Body of a robot-shaped lamp: it houses wiring and carries the arms. Origin: chest axis at the front face; y to the head, mm.

Half outline, mirrored: (4.3,-21.5) (25.9,-60.6) (46.1,-49.4) (26.4,-14) (39.5,-5.5) (39.5,19.5) (10,31) (10,42) (22,48) (22,65) (8.5,75).

- Flush cover, 2.4 thick; M3 x 10 screws at (0,48.5) and (±15.2,-15.7).
- Yoke, 6 thick, bore 10, hub 16, turning at the origin 2 above the cover with 0.05 N m of friction from a 15 N wave washer between it and its knob. Its knob seats 0.2 higher; hexagonal socket 6.8 across flats, 2.4 deep; M3 screw reaching 12 beyond.
- Rear prop's tenon, 9 wide, 6 high, 9 deep, at (0,-16).
- A toggle switch through each sole, centred (±36,-55): case 13.2 x 7.9 x 9.7, M6 neck 9 long, lever reaching 17 beyond it, round nut 8 x 2.
- Cord grommet, 8 hole, 1.5 panel, at (16,2).
- Eye LEDs at (±10.2,60.2), their flanges 5.8 x 1 under the cover and needing backing; two 1.2 wires out at (10,35.5); two resistors, legs 10 apart in silicone sleeves 2.5 across.

Indoors; 20 a year.

The body needs many bosses and pockets in one hollow shape, and 20 a year pays for no mould. I print it in red PLA on its back.

Walls and floor are 1.6 mm. The cover sits in a 2.4 mm recess on a ledge, and the wall thickens to it at 45° so that it prints without support. Posts of 7 mm take the cover's screws in 2.5 mm pilots.

A 16 mm pillar rises 2 mm through the cover. On it stand a 9.6 mm journal, 6.2 mm high, for the yoke, and a 6.4 mm hexagon for the knob. The journal's shoulder takes the screw's force, so only the wave washer presses on the yoke, and its friction is the same however tight the screw is.

Each sole is solid round its switch. The switch is laid into the leg from the open side and slid lever first until its case sits in a keyed pocket, and the nut clamps a 4 mm wall from inside a 10 mm recess. A rib from the pillar to the crotch forms the prop's socket.

CAD program (FreeCAD, mm):

```python
"""Tray."""

import FreeCAD as App
import Part
from FreeCAD import Vector
from math import cos, radians, sin, tan

M3_CLEAR = 3.4
M3_PILOT = 2.5
SHORT_SCREW = 10
LONG_SCREW = 16
PILOT_PAST = 1.6  # the pilot's depth beyond a screw's tip
BED_CHAMFER, LEAD_IN = 0.4, 0.4
FIT = 0.2  # room on each side where printed pieces go into each other
CROWN, TEMPLE, JAW, THROAT = (8.5, 75), (22, 65), (22, 48), (10, 42)  # corners of the head
COLLAR, SHOULDER, WAIST = (10, 31), (39.5, 19.5), (39.5, -5.5)  # corners of the torso
HIP_Y, CROTCH_Y = -14, -21.5
SOLE, LEG_W, LEG_ANGLE = (36, -55), 23, 29  # the sole's middle; each leg's width and spread
BODY_T, CORNER_R, RIM, RIM_CHAMFER = 20.4, 2.5, 1.5, 0.6
WALL, FLOOR = 1.6, 1.6
LEDGE, LEDGE_H = 2.5, 0.6  # the wall thickens at 45 degrees to carry the lid
LID_T = 2.4
LID_SCREWS = [(0, 48.5), (-15.2, -15.7), (15.2, -15.7)]  # the mouth and the hips
POST_D = 7
EYES = [(-10.2, 60.2), (10.2, 60.2)]
EYE_RIB, EYE_RIB_CLEAR = (1.6, 10.2), 2.2  # a rib from the crown ends under the rim of each eye's flange, outside its sleeved leads
CORD_AT = (16, 2)  # in the back
NOTCH_Y, NOTCH_W, NOTCH_Z = 35.5, 3.6, -6  # in the neck's wall, for the lamp's two wires
HUB_D, PILLAR_H = 16, 2  # pillar, yoke's hub and knob are of one diameter
JOURNAL_D, SPIGOT_AF, SPIGOT_H = 10, 6.4, 2.4
KNOB_GAP = 0.2  # the knob is screwed home on the journal's shoulder, so far above the yoke
KNOB_H = 6.4
PLATE_T = 6  # yoke and tail
FLANGE_H = 1
NECK_HOLE = 6.2
SWITCH_Z, RECESS_D = -7.6, 10  # under the lid's face; the lever comes out of a round recess in the sole's middle
SWITCH_DEEP, PANEL, CRADLE = 12, 4, 4  # the case's seat from the sole, the wall that the nut clamps, and the pocket that keys the case
CASE = (13.2, 7.9, 9.7)
RESISTOR_PITCH = 10
LAMP_R_AT, EYE_R_AT = (30, 0), (19, 12)
PEG_D = 5.4
PEG_H = 4
PEG_HOLE = 2.3
WIRE_D = 1.2
GROMMET_HOLE = 8
TAIL_Y, TAIL_TENON, SOCKET_WALL = -16, (9, 9), 1.6
FLOOR_Z = FLOOR - BODY_T
YOKE_TOP = PILLAR_H + PLATE_T
KNOB_SEAT = YOKE_TOP + KNOB_GAP
KNOB_TOP = KNOB_SEAT + KNOB_H
SPIGOT_TOP = KNOB_SEAT + SPIGOT_H
LID_GRIP = SHORT_SCREW - LID_T
CHEST_GRIP = LONG_SCREW - (KNOB_TOP - SPIGOT_TOP)
PEGS = [(x, y + along) for x, y in (LAMP_R_AT, EYE_R_AT) for along in (0, RESISTOR_PITCH)]
DOWN_LEG = Vector(sin(radians(LEG_ANGLE)), -cos(radians(LEG_ANGLE)), 0)
ACROSS_LEG = Vector(cos(radians(LEG_ANGLE)), sin(radians(LEG_ANGLE)), 0)
SOLE_AT = Vector(SOLE[0], SOLE[1], 0)
TOE, HEEL = SOLE_AT + ACROSS_LEG * (LEG_W / 2), SOLE_AT - ACROSS_LEG * (LEG_W / 2)
SWITCH_AT = SOLE_AT - DOWN_LEG * SWITCH_DEEP
DOWN = Vector(0, 0, -1)


def both_sides(half):
    """A closed outline from its right half, listed from the bottom up."""
    return [*half, *[(-x, y) for x, y in reversed(half) if x]]


def corners(points):
    """Each corner of a closed outline, with the directions to the corners before and after it."""
    before, after = points[-1:] + points[:-1], points[1:] + points[:1]
    return [(p, (a - p).normalize(), (b - p).normalize()) for a, p, b in zip(before, points, after)]


def figure(inset=0, z=0):
    """The outline of head, torso and legs."""
    hip = (TOE.x - (HIP_Y - TOE.y) * tan(radians(LEG_ANGLE)), HIP_Y)
    crotch = (HEEL.x - (CROTCH_Y - HEEL.y) * tan(radians(LEG_ANGLE)), CROTCH_Y)
    outline = both_sides([crotch, (HEEL.x, HEEL.y), (TOE.x, TOE.y), hip, WAIST, SHOULDER, COLLAR, THROAT, JAW, TEMPLE, CROWN])
    points = [Vector(x, y, z) for x, y in outline]
    if inset:
        points = [p + (u + v) * (inset / v.cross(u).z) for p, u, v in corners(points)]
    radius = max(CORNER_R - inset, 1)
    arcs = []
    for p, u, v in corners(points):
        half_angle = u.getAngle(v) / 2
        reach = radius / tan(half_angle)
        middle = p + (u + v).normalize() * (radius / sin(half_angle) - radius)
        arcs.append((p + u * reach, middle, p + v * reach))
    edges = []
    for arc, following in zip(arcs, arcs[1:] + arcs[:1]):
        edges.append(Part.Arc(*arc).toShape())
        edges.append(Part.LineSegment(arc[2], following[0]).toShape())
    return Part.Face(Part.Wire(edges))


def at_height(part, z):
    return [e for e in part.Edges if abs(e.BoundBox.ZMin - z) < 0.01 and abs(e.BoundBox.ZMax - z) < 0.01]


def pilot(at, grip):
    """The hole for a screw that reaches so far in, with its lead-in."""
    hole = Part.makeCylinder(M3_PILOT / 2, grip + PILOT_PAST, at, DOWN)
    return hole.fuse(Part.makeCone(M3_CLEAR / 2, M3_PILOT / 2, (M3_CLEAR - M3_PILOT) / 2, at, DOWN))


def on_legs(shape, at, z):
    """The shape on each leg, with its -y toward the sole."""
    placed = []
    for side in (-1, 1):
        place = App.Placement(Vector(side * at.x, at.y, z), App.Rotation(Vector(0, 0, 1), side * LEG_ANGLE))
        placed.append(shape.transformed(place.toMatrix()))
    return placed


def notch(width, start, end):
    """A round-bottomed notch, open upward, between two distances from the switch's seat."""
    r = width / 2
    a, b = Vector(-r, -start, 0), Vector(-r, -start, BODY_T)
    c, d = Vector(r, -start, BODY_T), Vector(r, -start, 0)
    edges = Part.makePolygon([a, b, c, d]).Edges + [Part.Arc(d, Vector(0, -start, -r), a).toShape()]
    return Part.Face(Part.Wire(edges)).extrude(Vector(0, start - end, 0))


tray = figure().extrude(Vector(0, 0, -BODY_T))
tray = tray.makeChamfer(RIM_CHAMFER, at_height(tray, 0))
tray = tray.makeChamfer(BED_CHAMFER, at_height(tray, -BODY_T))
tray = tray.cut(figure(RIM).extrude(Vector(0, 0, -LID_T)))  # the lid's ledge

# narrowed under the ledge, less thick soles for the switches
room = figure(WALL, FLOOR_Z).extrude(Vector(0, 0, -FLOOR_Z - LID_T - LEDGE_H))
room = room.makeChamfer(LEDGE - WALL, at_height(room, -LID_T - LEDGE_H))
top = max(room.Faces, key=lambda f: f.CenterOfMass.z)
room = room.fuse(top.extrude(Vector(0, 0, LEDGE_H))).removeSplitter()
thick = SWITCH_DEEP + CRADLE
sole = Part.makeBox(LEG_W, 2 * thick, BODY_T, Vector(-LEG_W / 2, -thick, 0))
room = room.cut(on_legs(sole, SOLE_AT, FLOOR_Z))
tray = tray.cut(room)

# posts for the lid
added = [Part.makeCylinder(POST_D / 2, -FLOOR_Z - LID_T, Vector(x, y, FLOOR_Z)) for x, y in LID_SCREWS]

# the eyes can't be pushed in
for x, y in EYES:
    added.append(Part.makeBox(*EYE_RIB, -FLOOR_Z - LID_T - FLANGE_H, Vector(x - EYE_RIB[0] / 2, y + EYE_RIB_CLEAR, FLOOR_Z)))

# the pillar stands through the lid and carries the yoke
pillar = Part.makeCylinder(HUB_D / 2, PILLAR_H - FLOOR_Z, Vector(0, 0, FLOOR_Z))
added.append(pillar.makeChamfer(LEAD_IN, at_height(pillar, PILLAR_H)))

# the journal stands proud of the yoke, and its shoulder takes the screw's whole force
added.append(Part.makeCylinder(JOURNAL_D / 2 - FIT, KNOB_SEAT - PILLAR_H, Vector(0, 0, PILLAR_H)))

# the hexagon keeps the knob from undoing its screw
corner = SPIGOT_AF / 2 / cos(radians(30))
hexagon = [Vector(corner * cos(radians(60 * i)), corner * sin(radians(60 * i)), KNOB_SEAT) for i in range(6)]
spigot = Part.Face(Part.makePolygon(hexagon + hexagon[:1])).extrude(Vector(0, 0, SPIGOT_H))
added.append(spigot.makeChamfer(LEAD_IN, at_height(spigot, SPIGOT_TOP)))

# a rib from the pillar to the crotch is the tail's socket
socket_w = TAIL_TENON[0] + 2 * (FIT + SOCKET_WALL)
socket_l = -CROTCH_Y - WALL / 2
added.append(Part.makeBox(socket_w, socket_l, TAIL_TENON[1] + 2 * FIT - FLOOR + SOCKET_WALL, Vector(-socket_w / 2, -socket_l, FLOOR_Z)))

added += [Part.makeCylinder(PEG_D / 2, PEG_H, Vector(x, y, FLOOR_Z)) for x, y in PEGS]
tray = tray.multiFuse(added).removeSplitter()

tenon_w, tenon_t = TAIL_TENON[0] + 2 * FIT, PLATE_T + 2 * FIT
holes = [Part.makeBox(tenon_w, tenon_t, TAIL_TENON[1] + 2 * FIT, Vector(-tenon_w / 2, TAIL_Y - tenon_t / 2, -BODY_T))]
holes += [Part.makeCylinder(PEG_HOLE / 2, PEG_H, Vector(x, y, FLOOR_Z)) for x, y in PEGS]
holes += [pilot(Vector(x, y, -LID_T), LID_GRIP) for x, y in LID_SCREWS]
holes.append(pilot(Vector(0, 0, SPIGOT_TOP), CHEST_GRIP))

# the recesses in the soles
holes += on_legs(Part.makeCylinder(RECESS_D / 2, SWITCH_DEEP, Vector(0, -PANEL, 0), Vector(0, -1, 0)), SWITCH_AT, SWITCH_Z)

# notches for nut, neck and case, open toward the lid, by which the wired switch is laid in
for width, start, end in ((RECESS_D, PANEL, SWITCH_DEEP - RIM), (NECK_HOLE, 0, PANEL)):
    holes += on_legs(notch(width, start, end), SWITCH_AT, SWITCH_Z)
case_w, case_low = CASE[0] + 2 * FIT, CASE[1] / 2 + FIT
holes += on_legs(Part.makeBox(case_w, CRADLE, case_low + BODY_T, Vector(-case_w / 2, 0, -case_low)), SWITCH_AT, SWITCH_Z)

# for the cord's grommet
holes.append(Part.makeCylinder(GROMMET_HOLE / 2, FLOOR, Vector(*CORD_AT, -BODY_T)))

# the lamp's wires are laid into this notch, and the lid shuts them in
holes.append(Part.makeBox(4 * LEDGE, NOTCH_W, BODY_T, Vector(THROAT[0] - 2 * LEDGE, NOTCH_Y - NOTCH_W / 2, NOTCH_Z - WIRE_D)))

for hole in holes:
    tray = tray.cut(hole)

result = tray.removeSplitter()
Part.show(result)
```
